- Makes eight glowing red eyes on a toy spider's head from two red LEDs.
- Datum: centre of the LED board's front face; x sideways, y up, z forward.
- LED board: 24 x 8.4 x 0.8 mm, to be carried by this part. It has a 1.9 mm hole at its centre and 1.6 mm holes at x = ±10. LEDs at x = ±6. Its screw is a 1.7 x 5 mm self-tapping one.
- Holes in the head, all parallel to z: 3.2 mm at (±4.4, 3.6) and (±10.5, 1.4); 2.6 mm at (±3.0, -0.3) and (±8.5, -2.6).
- The beads' round ends should begin at z = 10.9, 9.9, 14.4 and 13.3, in that order.
- It goes in from behind, all eyes at once, and must not come out when a child pushes on them.
- Indoor use, with falls from 1.5 m.
- 100,000 a year.

Eight loose beads would be eight chances to lose one, so all the eyes grow from one plate as light pipes. Red clear polycarbonate carries the light and takes a knock. It is injection moulded in a polished tool that opens along the pipes, which all run parallel.

The pipes are nominally 3.0 and 2.4 mm thick, 0.2 mm under their holes, because eight must enter together. They taper slightly for draft and end in half-round beads.

The plate is 1.2 mm thick and wider than any hole, so the eyes can't be pulled out from the front; pushed from the front, it relies on glue inside the head.

On its back, a central boss and two shoulders hold the board 2 mm off, which leaves room for the LEDs. Two 1.4 mm pegs locate the board. One self-tapping screw holds it, in a pilot 4.5 mm deep that runs on into a boss on the plate's front.

Standing free, that front boss would miss the two inner lower pipes by only 0.05 to 0.1 mm, and a blade of tool steel so thin and 2.3 mm high would break. So a web 2 mm wide and as high as the boss joins it to each of these two pipes; the steel beside the webs is 0.9 mm thick at its thinnest.

The model, in FreeCAD:

```python
"""Eye carrier. Eight light pipes on one plate. z runs forward from the plate's back, 2 mm in front of the brief's datum; y is up from the LED board's middle."""

import FreeCAD as App
import Part
from FreeCAD import Vector
from math import hypot, radians, sqrt, tan

SIDES = (1, -1)  # right, left
DRAFT = 1.0
EYES = [(4.4, 33.3, 26.1, 3.0), (10.5, 32.3, 23.9, 3.0), (3.0, 36.8, 22.2, 2.4), (8.5, 35.7, 19.9, 2.4)]  # centre and diameter, in the whole toy's axes: y forward, z up from the floor; so are EYE_PLATE_Y and EYE_BOARD_Z
EYE_PLATE_Y, EYE_PLATE_T, EYE_BOARD_Z, EYE_BOARD_GAP, EYE_PEG_X, EYE_PEG_D = 24.4, 1.2, 22.5, 2.0, 10.0, 1.4
BOARD_T = 0.8
PILOT_D = 1.35
BOSS_D = 3.6
PILOT_DEPTH = 4.5


def both(points):
    """The points and their twins on the left."""
    return [(side * p[0], *p[1:]) for side in SIDES for p in points]


def boss(places, d, z0, z1):
    """Round bosses of diameter d at z1, which widen by their draft toward z0."""
    height = abs(z1 - z0)
    root = d / 2 + height * tan(radians(DRAFT))
    r1, r2 = (root, d / 2) if z1 > z0 else (d / 2, root)
    return [Part.makeCone(r1, r2, height, Vector(x, y, min(z0, z1))) for x, y in places]


def pilot(places, mouth):
    """Cored holes for self-tapping screws, with a lead-in and 0.6 degrees of draft."""
    taper = PILOT_DEPTH / 2 * tan(radians(0.6))
    holes = []
    for x, y in places:
        base = Vector(x, y, mouth)
        holes.append(Part.makeCone(PILOT_D / 2 + taper, PILOT_D / 2 - taper, PILOT_DEPTH, base))
        holes.append(Part.makeCone(PILOT_D / 2 + 0.2, PILOT_D / 2, 0.2, base))
    return holes


def rounded_plate(corners, thickness):
    """A plate through corners (x, y, radius), from z = 0 up."""
    points = [Vector(x, y, 0) for x, y, radius in corners]
    solid = Part.Face(Part.makePolygon(points + points[:1])).extrude(Vector(0, 0, thickness))
    for x, y, radius in corners:
        middle = Vector(x, y, thickness / 2)
        solid = solid.makeFillet(radius, [e for e in solid.Edges if e.CenterOfMass.distanceToPoint(middle) < 0.001])
    return solid


def rectangle(x0, y0, x1, y1, z):
    """A rectangular wire between two opposite corners, at height z."""
    return Part.makePolygon([Vector(x0, y0, z), Vector(x1, y0, z), Vector(x1, y1, z), Vector(x0, y1, z), Vector(x0, y0, z)])


def light_pipe(x, y, reach, d):
    """A drafted pipe on the plate, with a domed end."""
    r = d / 2
    tip = Vector(x, y, reach + r)
    rim = Vector(x + r - 0.06, y, reach)
    chord = hypot(r - 0.06, r)
    sagitta = r - sqrt(r**2 - (chord / 2) ** 2)
    middle = (tip + rim) * 0.5 + Vector(r, 0, r - 0.06) * (sagitta / chord)
    sides = Part.makePolygon([tip, Vector(x, y, EYE_PLATE_T), Vector(x + r + 0.03, y, EYE_PLATE_T), rim])
    dome = Part.Arc(rim, middle, tip).toShape()
    profile = Part.Face(Part.Wire(sides.Edges + [dome]))
    return profile.revolve(Vector(x, y, 0), Vector(0, 0, 1), 360)


eyes = [(-x, z - EYE_BOARD_Z, y - EYE_PLATE_Y, d) for x, y, z, d in both(EYES)]
plate = rounded_plate([(-11.2, -4.6, 2), (11.2, -4.6, 2), (13, 2.7, 2), (5, 5.8, 3), (-5, 5.8, 3), (-13, 2.7, 2)], EYE_PLATE_T)
pegs = both([(EYE_PEG_X, 0)])

# one bar through the front boss into the two inner lower pipes, where the mould's steel would be too thin
front = PILOT_DEPTH - EYE_BOARD_GAP + 1
inset = (front - EYE_PLATE_T) * tan(radians(DRAFT))
webs = Part.makeLoft([
    rectangle(-3, -1.2, 3, 0.8, EYE_PLATE_T),
    rectangle(-3 + inset, -1.2 + inset, 3 - inset, 0.8 - inset, front),
], True, True)

parts = [light_pipe(*eye) for eye in eyes]
parts += boss([(0, 0)], BOSS_D - 0.2, EYE_PLATE_T, front)
parts.append(webs)
parts += boss([(0, 0)], BOSS_D, 0, -EYE_BOARD_GAP)
parts += boss(pegs, 2.6, 0, -EYE_BOARD_GAP)
parts += boss(pegs, EYE_PEG_D, -EYE_BOARD_GAP, -EYE_BOARD_GAP - BOARD_T - 0.4)
part = plate.multiFuse(parts).removeSplitter()
for hole in pilot([(0, 0)], -EYE_BOARD_GAP):
    part = part.cut(hole)

result = part
Part.show(result)
```
